Four AA cells lie side by side in a handheld instrument, in series. I need the contact that joins the plus end of one cell to the minus end of the next, 6,000 a year. It carries about 0.1 A.

The cell axes are 14.8 mm apart. A coil spring, 5.5 across, is soldered to the contact at the minus cell, and each cell end presses with about 5 N. Behind is the bay's plastic wall, 1.5 thick. Heights from the cell axes: midway between the cells the wall has a notch 6.4 wide with its floor at 6.6, the door closes at 7.5, and moulded shoulders come up to 5.1 below. Beyond the wall is a slot 1.2 wide to reach down through. The next contact's centre may be 29.6 mm along.

It must push into place from the open side by hand and stay there when the cells are out.

The contact has to conduct, take solder and hold itself on a plastic wall. Brass does all three, and nickel plating keeps the surface from tarnishing. The blank is laser-cut from 0.38 mm sheet and bent.

The plate is 24.8 x 10 mm, so it reaches 5 mm past each cell's axis and gives the 5.5 mm spring a full seat. The wall behind takes the push of the cells, so the plate can be thin.

A strap 6 mm wide runs up from its middle, through the notch and down behind the wall. Its top is 7.38 above the cell axes, just under the door. The rear leg leans in by 6° to a knee that, free, is 1.12 mm from the plate. The 1.5 wall springs it open by 0.38, and that grip holds the contact without cells. Below the knee the tip turns outwards to find the wall's edge.

Inside bends are 0.4, about one thickness, so that the brass doesn't crack.

The part in FreeCAD (millimetres):

```python
"""Bridge contact."""

import math

import FreeCAD as App
import Part
from FreeCAD import Vector

CELL_PITCH = 14.8
BAY_WALL = 1.5
CONTACT_T = 0.38
CONTACT_R = 0.4
CONTACT_H = 10
STRAP_W = 6
STRAP_TOP = 7
STRAP_GAP, STRAP_LEG, STRAP_LEAN, KNEE, STRAP_TIP = BAY_WALL + 0.2, 5.5, 6, 30, 1.8  # free: the leg leans in, its knee presses on the wall, its tip leads in
BRIDGE_W = CELL_PITCH + CONTACT_H
width = BRIDGE_W


def polar(radius, angle):
    a = math.radians(angle)
    return Vector(radius * math.cos(a), 0, radius * math.sin(a))


def line(a, b):
    return Part.LineSegment(a, b).toShape()


def arc(center, radius, start, end):
    return Part.Arc(
        center + polar(radius, start),
        center + polar(radius, (start + end) / 2),
        center + polar(radius, end),
    ).toShape()


r_in, r_out = CONTACT_R, CONTACT_R + CONTACT_T
y0 = Vector(0, -STRAP_W / 2, 0)

# centres of the three bends
corner = Vector(CONTACT_R, 0, STRAP_TOP - CONTACT_R) + y0
bend = Vector(STRAP_GAP - CONTACT_R, 0, STRAP_TOP - CONTACT_R) + y0
knee = bend + polar(r_in + r_out, -STRAP_LEAN) + polar(STRAP_LEG, -90 - STRAP_LEAN)

knee_start = 180 - STRAP_LEAN
knee_end = knee_start + KNEE
tip = polar(STRAP_TIP, knee_end + 90)

foot_out = Vector(-CONTACT_T, 0, 0) + y0
foot_in = Vector(0, 0, 0) + y0
tip_out = knee + polar(r_in, knee_end) + tip
tip_in = knee + polar(r_out, knee_end) + tip

profile = Part.Wire([
    line(foot_out, corner + polar(r_out, 180)),
    arc(corner, r_out, 180, 90),
    line(corner + polar(r_out, 90), bend + polar(r_out, 90)),
    arc(bend, r_out, 90, -STRAP_LEAN),
    line(bend + polar(r_out, -STRAP_LEAN), knee + polar(r_in, knee_start)),
    arc(knee, r_in, knee_start, knee_end),
    line(knee + polar(r_in, knee_end), tip_out),
    line(tip_out, tip_in),
    line(tip_in, knee + polar(r_out, knee_end)),
    arc(knee, r_out, knee_end, knee_start),
    line(knee + polar(r_out, knee_start), bend + polar(r_in, -STRAP_LEAN)),
    arc(bend, r_in, -STRAP_LEAN, 90),
    line(bend + polar(r_in, 90), corner + polar(r_in, 90)),
    arc(corner, r_in, 90, 180),
    line(corner + polar(r_in, 180), foot_in),
    line(foot_in, foot_out),
])
strap = Part.Face(profile).extrude(Vector(0, STRAP_W, 0))

plate = Part.makeBox(CONTACT_T, width, CONTACT_H, Vector(-CONTACT_T, -width / 2, -CONTACT_H / 2))
plate = plate.makeFillet(1, [e for e in plate.Edges if abs(e.Length - CONTACT_T) < 1e-6])

result = plate.fuse(strap).removeSplitter()
Part.show(result)
```
